Each side of a 265 kg drone lands on one skid, made for a 45 mm round section. Its two ends enter level sockets at x ±440, 789.5 mm above ground, which reach from 50 to 190 mm from the centre line; rubber bushes 40 mm long at both ends of each socket let the leg rock, and three upright 10 mm sleeves cross it at 97, 115 and 133 mm. A hard landing puts about 2.5 kN on each leg. A stretcher 610 mm wide and 184 high must pass lengthwise between the skids, and the ground may be rough. Above each skid three turbojets, at x 0 and ±302, blow down and 5° outward from 83 mm nozzles, which end 552 mm from the centre line and 791 mm above ground; the gas leaves them at about 700 °C. The company needs 40 a year.

One continuous tube forms both legs and the runner, so there is no weld at the points that bend most. It is 6061, bent soft and used in the T6 state, with a 4 mm wall and a 110 mm bend radius throughout.

The legs spread to put the feet 590 mm from the centre line, far more than the stretcher needs. The runner's middle rises about 150 mm, so on rough ground the craft stands on two short feet a side.

Bending peaks at the outer bush: 2,500 x 420 = 1,050 N m. With a section modulus of 4,860 mm³ that is 216 MPa, below the alloy's yield of about 276. Twist from the offset foot takes some of that margin, so it needs a drop test.

The 12 mm cross holes leave 1 mm round each sleeve, so that the leg can rock. At the outermost the moment is 660 N m, or 136 MPa in the plain tube, but the hole's edge sees about three times that. It may yield locally there, so the drop test must cover the holes too.

The runner's middle lies further in than the feet, to keep out of the exhaust. If it rose in line with the legs, it would lie in all three jets: there the exhaust's axis is 606 mm from the centre line and the tube's would be 561, so the tube's side would be only about 22 mm from the axis of a jet that starts with a radius of 41.5. 6061-T6 softens for good above about 200 °C. So the path leaves the feet at x ±500, and reaches the raised middle at ±420, 390 mm from the centre line. That keeps the tube about 170 mm from every jet's axis and 62 mm from the stretcher. Its temperature must still be checked with the jets running before it flies, since on the ground the gas spreads towards the feet.

Each foot has only 60 mm of straight tube between its bends, so the bender needs a short clamp there. The middle of each foot is 170 mm from its socket's axis, so the twist is up to 2,500 x 170 = 425 N m, or 44 MPa of shear. With the bending that makes 229 MPa, still below yield.

CAD program (build123d, mm):

```python
"""Skid. Heights are from the ground. SKID_HALF and SOCKET_BOLT_Y give y from the craft's centre line; in the finished part y is from the line of the feet, so the centre line is at y = -590."""

import math
from build123d import *

MID = 1015
HALF_H = 190
SKIN = 1.5
OUTER_X = 440
SKID_D, SKID_WALL, SKID_BEND, SKID_TRACK, SKID_LEAN, SOCKET_DROP = 45, 4, 110, 590, 11, 34
SKID_TOP = MID - HALF_H - SKIN - SOCKET_DROP
SKID_HALF = [(OUTER_X, 45, SKID_TOP), (OUTER_X, 245, SKID_TOP)] + [
    (x, SKID_TRACK - (z - SKID_D / 2) * math.tan(math.radians(SKID_LEAN)), z)
    for x, z in ((640, 635), (840, 175), (686, SKID_D / 2), (500, SKID_D / 2))] + [(420, 390, 172)]  # the runner's middle keeps clear of the jets' exhaust
SOCKET_BOLT_Y = (97, 115, 133)
SKID_BOLT_HOLE = 12
Y = Vector(0, 1, 0)
Z = Vector(0, 0, 1)
DOWN = (Align.CENTER, Align.CENTER, Align.MAX)
BOTH = (-1, 1)


def tan(angle):
    return math.tan(math.radians(angle))


def spots(points, way):
    """Places for holes and their screws: each on a face, with its z pointing out of the metal."""
    return [Plane(origin=p, z_dir=way).location for p in points]


def raised(places, by):
    return [p * Pos(0, 0, by) for p in places]


def holes(places, d, depth):
    with Locations(*places):
        Cylinder(d / 2, depth, align=DOWN, mode=Mode.SUBTRACT)


SKID_PATH = [Vector(a * x, y - SKID_TRACK, z) for a, half in ((1, SKID_HALF), (-1, SKID_HALF[::-1])) for x, y, z in half]
SKID_HOLES = spots([(a * OUTER_X, y - SKID_TRACK, SKID_TOP + SKID_D / 2) for a in BOTH for y in SOCKET_BOLT_Y], Z)

with BuildPart() as skid:
    with BuildLine() as path:
        start = SKID_PATH[0]
        for before, corner, after in zip(SKID_PATH, SKID_PATH[1:], SKID_PATH[2:]):
            into, out = (corner - before).normalized(), (after - corner).normalized()
            back = SKID_BEND * tan(into.get_angle(out) / 2)
            Line(start, corner - into * back)
            start = corner + out * back
            TangentArc(corner - into * back, start, tangent=into)
        Line(start, SKID_PATH[-1])
    with BuildSketch(Plane(origin=SKID_PATH[0], z_dir=Y)):
        Circle(SKID_D / 2)
        Circle(SKID_D / 2 - SKID_WALL, mode=Mode.SUBTRACT)
    sweep(path=path.wire())
    holes(raised(SKID_HOLES, 1), SKID_BOLT_HOLE, SKID_D + 2)  # room to rock on the sleeves

result = skid.part
```
